- Carries a SCARA robot on a machine's bed: shoulder drive in front, a column behind it for the head. 1,200 a year, dry factory.
- Datum: shoulder axis, bed at z 0, +x rearward.
- Bed: Ø12 holes at x −80 and 145, y ±80; Ø6 pins at (124, ±88).
- Shoulder drive: body Ø126, flange Ø162 resting at z 136, ten M5 on Ø138 from 18°, three Ø8 pins 12 mm deep at radius 72, ±72° and 180°. Its 80 mm square motor hangs to z 6.
- First arm: turns ±130° above z 170, cup Ø180. Its stop lug dips to z 152 inside radius 81.
- Head: rests at z 300; M6 at (141, ±35) and (174, ±16), Ø5 pins at (155, ±33).
- Rear plate 78 × 160, outer face x 204, six M4 at y ±33.5 and z 20, 88 and 156. A 19 mm harness climbs to the head.
- Bottom plate: 2 mm sheet, sunk into the underside from z 3 to 5; M4 at (−86.5, 0), (0, ±86.5), (70, ±79) and (177, ±25).
- Service hatch between arm and column, M3 at (98, ±56).
- Loads: 270 N m; once, 26 kN at radius 72.5.

Motor and harness live inside, so this is a hollow shell, and at 1,200 a year a gravity die with one sand core suits it. A356 takes heat treatment and then milling from both ends. Walls are 7 mm, and 6 mm behind the scoops over the foot bolts.

The drive stands on a 14 mm ledge. An overrun puts 26 kN × 72.5 mm = 1.9 kN m on it, about 9 kN for each pin. Over 12 mm of a Ø8 hole that is some 90 MPa, which the casting bears; the M5 screws needn't take the blow.

The deck lies at z 168, 2 mm below the arm. A Ø166 recess in it gives the stop lug its room, and the hatch opens into that recess. The column's top is 20 mm thick, enough for 12 mm of M6 thread, and has a 28 × 44 mm opening for the harness. Over each foot bolt the flank is scooped out, with an 18 mm radius at the front pair, so that a socket reaches the head.

The model, in FreeCAD:

```python
"""Base."""

import math

import FreeCAD as App
import Part
from FreeCAD import Vector

BASE_ROWS = [(0, 100, 203, 50), (60, 98.5, 203, 49), (120, 95, 203, 48), (180, 90, 202, 46), (240, 81, 197, 43), (300, 70, 187, 39)]  # z, drum radius, tail x, tail half width
TAIL_BULGE, TAIL_CORNER = 1.5, 7
DECK_Z, COLUMN_TOP = 168, 300
THROAT = [(-130, DECK_Z, 0, -5), (138, DECK_Z, 58, -5), (123, 320, 58, 0)]  # deck and front of the column; x, z, and their shift at y = 105
FOOT_FRONT, FOOT_REAR, FOOT_HALF, FOOT_T, FOOT_CORNER, FOOT_SEAT = -97, 162, 97, 18, 15, 15
FOOT_BOLT, FOOT_SPOT, FOOT_DOWEL = 12, 19, 6
FOOT_SINK = (20, 18.6)  # the countersink that breaks each spot face's rim, and the height of the foot there
FOOT_HOLES = [(x, y) for x in (-80, 145) for y in (-80, 80)]
FOOT_DOWELS = [(124, -88), (124, 88)]
THROAT_BEVEL = 3  # round the deck and up both front edges of the column
RELIEF_TOP, RELIEF_BLEND, FOOT_BLEND = 70, 4, 3
TAIL_NOTCH = ((177, 66), (215, 51), 20, 6)  # under each flank of the tail, for a lever: from, to, width, height
COLUMN_SEAM = (171, 1, 0.6)  # z, width, depth
TIGHT = 0.03  # comes off the bore of every pressed pin
PITCH = {3: 0.5, 4: 0.7, 5: 0.8, 6: 1, 8: 1.25, 10: 1, 12: 0.75, 16: 1.5}  # by thread size, fine threads from M10 up; only M6 is looked up here
BASE_WALL = 7


def circle_of(diameter, count, start=0):
    return [(diameter / 2 * math.cos(a), diameter / 2 * math.sin(a)) for a in (math.radians(start + 360 * k / count) for k in range(count))]


def both_sides(*points):
    return [(x, side * y) for x, y in points for side in ((-1, 1) if y else (1,))]


def polar(radius, angle):
    return circle_of(2 * radius, 1, angle)[0]


HOUSING_DOWEL = (8, 22)  # diameter and length of the pins under the shoulder drive, which take the blow of its end stop
J1_BEARING_Z = 148
LEDGE_Z = 136
J1_CIRCLE = 138
J1_BODY = 126
J1_FLANGE_TOP = J1_BEARING_Z + 3
J1_SCREWS = circle_of(J1_CIRCLE, 10, 18)
J1_DOWELS = [polar(72, a) for a in (-72, 72, 180)]
RECESS_D, LEDGE_T, COLUMN_CAP, FLOOR_T, REAR_FRAME_X = 166, 14, 20, 15, 191
BOTTOM_OPENING = (80, 170, 36)
BOTTOM_RECESS = (93, 183, 46)
BOTTOM_Z = 5
BOTTOM_SCREWS = both_sides((-86.5, 0), (0, 86.5), (70, 79), (177, 25))
CABLE_WAY = (151, 28, 44, 8)  # through the column's top and the head: x, length, width, corner
HEAD_BOLTS, HEAD_DOWELS, DOWEL = both_sides((141, 35), (174, 16)), both_sides((155, 33)), (5, 16)
REAR_X = 201
REAR_PLATE = (78, 160, 7)
REAR_WINDOW = (56, 150, 6)
REAR_Z = 88
REAR_SCREWS = [(y, z) for y in (-33.5, 33.5) for z in (20, REAR_Z, 156)]
HATCH_T, HATCH_BEND, HATCH_SEAT, HATCH_PLAY = 3, 3, 163.5, 0.7
HATCH_BACK = 119
HATCH_HALF = 49
HATCH_EAR, HATCH_SCREWS, HATCH_PAD = (76, 62), both_sides((98, 56)), (14, 30, 154)  # the ears' front and side; the pads under their screws: length, width, underside
FLAT = App.Rotation()
UPRIGHT = App.Rotation(Vector(0, 1, 0), Vector(0, 0, 1), Vector(1, 0, 0), "ZXY")  # x along y, normal along x


def between(rows, z):
    """The row at height z, on curves that pass through the given rows and never overshoot them."""
    k = min(max(sum(row[0] <= z for row in rows) - 1, 0), len(rows) - 2)
    rates = [[(v - u) / (b[0] - a[0]) for u, v in zip(a, b)] for a, b in zip(rows, rows[1:])]
    slopes = [rates[0], *([2 * p * q / (p + q) if p * q > 0 else 0 for p, q in zip(a, b)] for a, b in zip(rates, rates[1:])), rates[-1]]
    h = rows[k + 1][0] - rows[k][0]
    t = (z - rows[k][0]) / h
    if not 0 <= t <= 1:
        return [v + rate * (z - rows[k + (t > 1)][0]) for v, rate in zip(rows[k + (t > 1)], rates[k])]
    return [(1 + 2 * t) * (1 - t) ** 2 * a + t * (1 - t) ** 2 * h * p + t * t * (3 - 2 * t) * b + t * t * (t - 1) * h * q for a, b, p, q in zip(rows[k], rows[k + 1], slopes[k], slopes[k + 1])]


def inside(rows, z, column, wall):
    """One size of the row at z, less a wall that is measured square to the surface."""
    return min(between(rows, z + wall * math.sin(a))[column] - wall * math.cos(a) for a in (math.radians(k) for k in range(-80, 81, 2)))


def levels(low, high, count):
    return [low + (high - low) * k / (count - 1) for k in range(count)]


def outline(points, radii):
    """A closed wire through the points, each corner rounded to its radius."""
    corners = []
    for k, (corner, radius) in enumerate(zip(points, radii)):
        if not radius:
            corners.append([corner])
            continue
        u = (points[k - 1] - corner).normalize()
        v = (points[(k + 1) % len(points)] - corner).normalize()
        half = u.getAngle(v) / 2
        reach = radius / math.tan(half)
        middle = corner + (u + v).normalize() * (radius / math.sin(half) - radius)
        corners.append([corner + u * reach, middle, corner + v * reach])
    edges = []
    for corner, following in zip(corners, corners[1:] + corners[:1]):
        if len(corner) == 3:
            edges.append(Part.Arc(*corner).toShape())
        edges.append(Part.LineSegment(corner[-1], following[0]).toShape())
    return Part.Wire(edges)


def rounded_rectangle(length, width, radius, centre, rotation=FLAT):
    x, y = length / 2, width / 2
    wire = outline([Vector(-x, -y, 0), Vector(x, -y, 0), Vector(x, y, 0), Vector(-x, y, 0)], [radius] * 4)
    wire.Placement = App.Placement(centre, rotation)
    return wire


def prism(wire, x, y, z):
    return Part.Face(wire).extrude(Vector(x, y, z))


def drop_plan(z, radius, tail, half, corner=TAIL_CORNER):
    """Plan of base and head: a half circle in front, two long arcs, and a blunt tail."""
    flank = (tail ** 2 + (radius - half) ** 2) / (2 * (radius - half))  # radius of the long arcs
    blunt = (half ** 2 + TAIL_BULGE ** 2) / (2 * TAIL_BULGE)  # radius of the tail
    flank_y, blunt_x = radius - flank, tail + TAIL_BULGE - blunt
    # centre of the corner, which touches both arcs from inside
    apart = math.hypot(blunt_x, flank_y)
    ux, uy = blunt_x / apart, -flank_y / apart
    a = ((flank - corner) ** 2 - (blunt - corner) ** 2 + apart ** 2) / (2 * apart)
    h = math.sqrt((flank - corner) ** 2 - a ** 2)
    x, y = a * ux + h * uy, flank_y + a * uy - h * ux
    high = math.atan2(y - flank_y, x)
    low = math.atan2(y, x - blunt_x)
    arcs = [
        (0, 0, radius, math.pi / 2, 3 * math.pi / 2),
        (0, -flank_y, flank, -math.pi / 2, -high),
        (x, -y, corner, -high, -low),
        (blunt_x, 0, blunt, -low, low),
        (x, y, corner, low, high),
        (0, flank_y, flank, high, math.pi / 2),
    ]
    return Part.Wire([Part.ArcOfCircle(Part.Circle(Vector(cx, cy, z), Vector(0, 0, 1), r), start, end).toShape() for cx, cy, r, start, end in arcs])


def loft(wires):
    return Part.makeLoft(wires, True, False, False, 8)


def crowned(rows, half, far, radius, wall=0):
    """All that lies between a crowned surface and the height far. A row is x, z on the middle plane and their shift at y = +-half.
    The line is straight with round corners; wall moves it into the piece."""
    lines = [[Vector(x + dx * edge, y, z + dz * edge) for x, z, dx, dz in rows] for y, edge in ((half, 1), (0, 0), (-half, 1))]
    middle = lines[1]
    way = math.copysign(1, middle[1].z - far)
    normals = [Vector(-way * (b - a).z, 0, way * (b - a).x).normalize() for a, b in zip(middle, middle[1:])]
    shifts = [(a + b) * (wall / (1 + a.dot(b))) for a, b in zip(normals[:1] + normals, normals + normals[-1:])]
    profiles = []
    for line in lines:
        line = [p + shift for p, shift in zip(line, shifts)]
        ends = [Vector(line[-1].x, line[-1].y, far), Vector(line[0].x, line[0].y, far)]
        profiles.append(outline(line + ends, [0] + [radius + wall] * (len(line) - 2) + [0, 0, 0]))
    return loft(profiles)


def rim(body, before, tool, low, high):
    """The edges of the body, from low to high, where the tool broke through its skin."""
    edges = []
    for edge in body.Edges:
        middle = edge.valueAt((edge.FirstParameter + edge.LastParameter) / 2)
        if not low <= middle.z <= high:
            continue
        spot = Part.Vertex(middle)
        if all(min(shell.distToShape(spot)[0] for shell in shape.Shells) < 0.01 for shape in (before, tool)):
            edges.append(edge)
    return edges


def base_body(wall=0):
    """Drum and column; with wall, the room inside them."""
    drum = loft([drop_plan(z, *(inside(BASE_ROWS, z, k, wall) for k in (1, 2, 3))) for z in levels(-wall, COLUMN_TOP + wall, 7)])
    throat = crowned(THROAT, 105, 340, 20, wall)
    body = drum.cut(throat)
    if not wall:
        body = body.makeChamfer(THROAT_BEVEL, rim(body, drum, throat, 0, COLUMN_TOP - 1))
    return body


def base_skin():
    """The base with its foot, and the reliefs for the wrench over the four bolts."""
    skin = base_body()
    for side in (1, -1):
        before, scoops = skin, bolt_reliefs(side)
        skin = before.cut(scoops)
        skin = skin.makeFillet(RELIEF_BLEND, rim(skin, before, scoops, 1, DECK_Z))

    plan = outline(
        [Vector(FOOT_FRONT - 2, 0, 0), Vector(FOOT_REAR + 2, 0, 0), Vector(FOOT_REAR - 0.5, FOOT_HALF, 0), Vector(FOOT_FRONT + 0.5, FOOT_HALF, 0)],
        [0, 0, FOOT_CORNER, FOOT_CORNER],
    )
    foot = prism(plan, 0, 0, FOOT_T + 6)
    # its top falls away from the parting
    above = Part.makePolygon([Vector(-200, y, z) for y, z in ((0, FOOT_T + 3), (FOOT_HALF + 3, FOOT_T), (FOOT_HALF + 3, 40), (0, 40), (0, FOOT_T + 3))])
    foot = foot.cut(prism(above, 400, 0, 0))
    top = max(foot.Faces, key=lambda face: face.CenterOfMass.z)
    foot = foot.makeFillet(FOOT_BLEND, [edge for edge in top.Edges if edge.CenterOfMass.y > 1])
    foot = foot.fuse(foot.mirror(Vector(0, 0, 0), Vector(0, 1, 0))).removeSplitter()
    skin = skin.fuse(foot).removeSplitter()

    # seam in both flanks of the column, level with the deck
    z, wide, deep = COLUMN_SEAM
    seam = Part.makeBox(96, 200, wide, Vector(REAR_X - TAIL_CORNER - 96, -100, z - wide / 2))
    core = drop_plan(z - wide, *(size - deep for size in between(BASE_ROWS, z)[1:]), corner=TAIL_CORNER - deep)
    return skin.cut(seam.cut(prism(core, 0, 0, 2 * wide)))


def bolt_reliefs(side, wall=0):
    """Scoops in one flank of the base, over its front and rear bolt."""
    x, y = FOOT_HOLES[0][0], side * FOOT_HOLES[1][1]
    front = Part.makeCylinder(18 + wall, RELIEF_TOP - FOOT_SEAT, Vector(x, y, FOOT_SEAT - 8))
    front = front.fuse(Part.makeSphere(18 + wall, Vector(x, y, RELIEF_TOP - 8), Vector(0, 0, 1), 0, 90, 360))
    rotation = App.Rotation(Vector(1, -side * 0.29, 0), Vector(0, 0, -side), Vector(0.29, side, 0), "ZXY")
    rear = loft([
        rounded_rectangle(74 + 2 * grow, RELIEF_TOP - 10 + 2 * grow, 8 + grow, Vector(130, side * (71 + depth), 40), rotation)
        for depth, grow in ((-wall, wall), (30, 4 + wall))
    ])
    return Part.makeCompound([front, rear])


def drilled(size, deep):
    """Tap drill and its full depth for a blind thread."""
    return round(size - PITCH[size], 1), deep + 3 * PITCH[size]


def tapped(size, deep):
    """A blind tapped hole down from z = 0, with the tap drill's point."""
    core, reach = drilled(size, deep)
    profile = [(0, 0), (size / 2, 0), (size / 2, deep), (core / 2, deep), (core / 2, reach), (0, reach + 0.3 * core), (0, 0)]
    face = Part.Face(Part.makePolygon([Vector(r, 0, -z) for r, z in profile]))
    return face.revolve(Vector(0, 0, 0), Vector(0, 0, 1), 360)


def drills(points, radius, low, length):
    """Upright cylinders from the height low."""
    return [Part.makeCylinder(radius, length, Vector(x, y, low)) for x, y in points]


def base_room():
    solids = [bolt_reliefs(side, BASE_WALL - 1) for side in (1, -1)]
    solids.append(Part.makeCylinder(RECESS_D / 2 + BASE_WALL + 1, 60, Vector(0, 0, LEDGE_Z - LEDGE_T)))  # the cup that carries the reducer
    solids.append(Part.makeBox(500, 300, 40, Vector(-250, -150, FLOOR_T - 40)))
    solids.append(Part.makeBox(500, 300, 40, Vector(-250, -150, COLUMN_TOP - COLUMN_CAP)))
    frame = REAR_PLATE[1] + 8
    solids.append(Part.makeBox(40, 200, frame, Vector(REAR_FRAME_X, -100, REAR_Z - frame / 2)))  # frame round the rear window
    length, width, underside = HATCH_PAD
    for x, y in HATCH_SCREWS:
        middle = y + math.copysign(width / 4, y)
        solids.append(Part.makeBox(length, width, DECK_Z - underside, Vector(x - length / 2, middle - width / 2, underside)))
    room = base_body(BASE_WALL)
    for solid in solids:
        room = room.cut(solid)
    return room


def base_openings(past=1):
    """What the sand core leaves open besides the room; past is the length of the prints."""
    ways = [
        prism(drop_plan(-past, *BOTTOM_OPENING), 0, 0, past + FLOOR_T + 1),
        Part.makeCylinder(J1_BODY / 2, LEDGE_T + 4, Vector(0, 0, LEDGE_Z - LEDGE_T - 1)),
        Part.makeCylinder(RECESS_D / 2, DECK_Z - LEDGE_Z + past, Vector(0, 0, LEDGE_Z)),
        prism(rounded_rectangle(*CABLE_WAY[1:], Vector(CABLE_WAY[0], 0, COLUMN_TOP - COLUMN_CAP - 1)), 0, 0, COLUMN_CAP + 1 + past),
        prism(rounded_rectangle(*REAR_WINDOW, Vector(REAR_FRAME_X - 1, 0, REAR_Z), UPRIGHT), 15 + past, 0, 0),
    ]
    for low, front, back, half in ((J1_FLANGE_TOP, 0, HATCH_BACK, HATCH_HALF), (HATCH_SEAT, HATCH_EAR[0], HATCH_BACK - HATCH_BEND - HATCH_T, HATCH_EAR[1])):  # the hatch, and the seats of its ears
        plan = rounded_rectangle(back - front + 2 * HATCH_PLAY, 2 * (half + HATCH_PLAY), 1.5, Vector((front + back) / 2, 0, low))
        ways.append(prism(plan, 0, 0, DECK_Z - low + past))
    return ways


def tail_notches():
    """The notch under each flank of the tail."""
    notches = []
    for side in (1, -1):
        start, end = [Vector(x, side * y, 0) for x, y in TAIL_NOTCH[:2]]
        along = (end - start).normalize() * (TAIL_NOTCH[2] / 2)
        across = Vector(-along.y, along.x, 0)
        slot = Part.Wire([
            Part.LineSegment(start - across, end - across).toShape(),
            Part.Arc(end - across, end + along, end + across).toShape(),
            Part.LineSegment(end + across, start + across).toShape(),
            Part.Arc(start + across, start - along, start - across).toShape(),
        ])
        notches.append(prism(slot, 0, 0, TAIL_NOTCH[3]))
    return notches


base = base_skin().cut(base_room())
for way in base_openings():
    base = base.cut(way)
base = base.cut(prism(drop_plan(0, *BOTTOM_RECESS, corner=11), 0, 0, BOTTOM_Z))
base = base.cut(tail_notches())
base = base.cut(prism(rounded_rectangle(REAR_PLATE[0] + 1, REAR_PLATE[1] + 1, REAR_PLATE[2], Vector(REAR_X, 0, REAR_Z), UPRIGHT), 10, 0, 0))

# for M10 bolts
base = base.cut(drills(FOOT_HOLES, FOOT_BOLT / 2, 0, FOOT_SEAT))
base = base.cut(drills(FOOT_HOLES, FOOT_SPOT / 2, FOOT_SEAT, 6))
sink = (FOOT_SINK[0] - FOOT_BOLT) / 2 + 1
base = base.cut([Part.makeCone(FOOT_BOLT / 2 - 0.5, FOOT_SINK[0] / 2 + 0.5, sink, Vector(x, y, FOOT_SINK[1] + 0.5 - sink)) for x, y in FOOT_HOLES])

base = base.cut(drills(FOOT_DOWELS, FOOT_DOWEL / 2, 0, FOOT_T + 3))  # 6 H7
base = base.cut(drills(BOTTOM_SCREWS, 2, 0, FLOOR_T + 1))
base = base.cut(drills(J1_SCREWS, 2.5, LEDGE_Z - LEDGE_T - 1, LEDGE_T + 1))
base = base.cut(drills(J1_DOWELS, HOUSING_DOWEL[0] / 2 + 0.01, LEDGE_Z - LEDGE_T - 1, LEDGE_T + 1))
base = base.cut(drills(HATCH_SCREWS, 1.5, HATCH_PAD[2], DECK_Z - HATCH_PAD[2]))
base = base.cut([tapped(6, 12).translated(Vector(x, y, COLUMN_TOP)) for x, y in HEAD_BOLTS])
pin_depth = DOWEL[1] / 2 + 1
base = base.cut(drills(HEAD_DOWELS, (DOWEL[0] - TIGHT) / 2, COLUMN_TOP - pin_depth, pin_depth))
base = base.cut([Part.makeCylinder(2, 15, Vector(REAR_FRAME_X - 1, y, z), Vector(1, 0, 0)) for y, z in REAR_SCREWS])

result = base
Part.show(result)
```
